- Carries one end of a gripper jaw's 20 mm shaft under a steel deck.
- Datum: the shaft's axis. The deck's underside is 30 mm above it, with two 9 mm holes, 16 mm to either side of the axis.
- Flanged plain bush: 23 mm outside, 20 long, with its 30 × 1.5 mm flange toward the jaw.
- Along the shaft there are 38 mm, from the bush's flange to the middle between two jaws.
- Crate rims pass 80 mm below the axis.
- Motion: up to 18° of swing at each grip, about 450 times an hour.
- Load: about 1 kN, mostly downward, from cylinder, blade and crate.
- Wet crates, rinsing.
- 4,000 a year.

At 4,000 a year this should be a slice of standard bar. I saw 25 mm lengths from 50 × 50 mm 6061 bar; the sides keep the bar's surface and need no milling.

The bore is 30 mm below the top face, which leaves 8.5 mm of metal under it and 60 mm to the crates' rims. It is reamed to 23 mm for the bush, and the 25 mm width supports the bush's whole length. The bush sees only 1,000 / (20 × 20) = 2.5 MPa.

Two M8 screws come down through the deck and carry about 500 N each. Their threads stand 16 mm to either side of the axis. The full drill depth ends 8.5 mm above the axis, where the bore is already narrower, so almost 4 mm of metal remains between them.

The block is tumbled, then anodised against the wet.

CAD program (FreeCAD, mm):

```python
"""Pillow block."""

import math
import FreeCAD as App
import Part
from FreeCAD import Vector

DRILL_POINT = math.tan(math.radians(31))  # of a 118 degree drill, a mm of radius

DECK_Z = -600
DECK_T = 4
JAW_D = 20
JAW_Z = DECK_Z - 30
JAW_BUSH = (JAW_D + 0.1, 23, 20)
PILLOW, PILLOW_W = 50, 25

# M8 x 20 cap screws, which clamp the deck
SCREW_D, SCREW_LENGTH, SCREW_CIRCLE = 8, 20, 32
PITCH, CORE = 1.25, 6.8


def tapped_hole(x, y, z):
    """A blind tapped hole that goes down from a point, with its drill point."""
    r, core = SCREW_D / 2, CORE / 2
    depth = math.ceil(SCREW_LENGTH - DECK_T + 2 * PITCH)
    deep = depth + 2 * PITCH  # how deep the full diameter of the drill goes
    profile = [(0, -deep - core * DRILL_POINT), (core, -deep), (core, -depth), (r, -depth), (r, 0), (0, 0)]
    points = [Vector(u, 0, v) for u, v in profile]
    face = Part.Face(Part.makePolygon(points + points[:1]))
    hole = face.revolve(Vector(0, 0, 0), Vector(0, 0, 1), 360)
    return hole.translated(Vector(x, y, z))


top = DECK_Z - JAW_Z
block = Part.makeBox(PILLOW_W, PILLOW, PILLOW, Vector(-PILLOW_W / 2, -PILLOW / 2, top - PILLOW))
bore = Part.makeCylinder(JAW_BUSH[1] / 2, PILLOW_W + 2, Vector(-PILLOW_W / 2 - 1, 0, 0), Vector(1, 0, 0))
block = block.cut(bore)
for y in (SCREW_CIRCLE / 2, -SCREW_CIRCLE / 2):
    block = block.cut(tapped_hole(0, y, top))

result = block
Part.show(result)
```
